Two flat ties hold a boat's fuel tank down. Each end of a tie is bolted to one of these parts, which sits on the girder beside the tank. There are four in a boat, so 96 a year.

Sizes in mm, measured across the boat from the girder's face toward the tank:
- The girder is upright 4.76 aluminium plate, and can be welded.
- The tank's wall stands at 40 and must not be touched.
- The bolt is an M10 x 35, upright, at 19. It passes a 2 washer and a 12.7 tie that lies on this part.
- The full tank weighs about 420 kg. At 3 g upward each bolt pulls 3.1 kN.
- There is no reach for a nut from below once the tank is in.
- Damp, salty bilge air.

With no reach for a nut, the thread has to be in the part itself. That sets the thickness: 19.05 mm flat bar gives an M10 thread almost two diameters of aluminium, and the bolt, with 20.3 mm left under the tie, uses all of it.

The piece is sawn from 6061-T6 bar 34.9 mm wide, which leaves 5 mm to the tank. It is 63.5 mm long, for a good run of weld on the girder. One drilled and tapped hole, 1.5 mm off the middle of the width, puts the bolt at 19 mm.

The pull bends the root with 3.1 kN x 19 mm = 59 N m. The section there has 63.5 x 19.05² / 6 = 3,840 mm³, so the stress is 15 MPa, low enough for metal softened by welding.

The model, in CadQuery:

```python
"""Tank lug.

The origin is in the middle of the underside. y points to the girder, whose face is at y = 17.46; the tie lies on top.
GIRDER_Y and TANK_BOLT_Y are measured from the boat's centreline.
"""

import cadquery as cq

GIRDER_Y = 440
TANK_BOLT_Y = 421
TANK_LUG = (63.5, 34.925, 19.05)


def bar(length, width, thickness, points, d):
    """A length of flat bar."""
    return (
        cq.Workplane("XY")
        .rect(length, width)
        .pushPoints(points)
        .circle(d / 2)
        .extrude(thickness)
    )


result = bar(*TANK_LUG, [(0, TANK_BOLT_Y - GIRDER_Y + TANK_LUG[1] / 2)], 10)
```
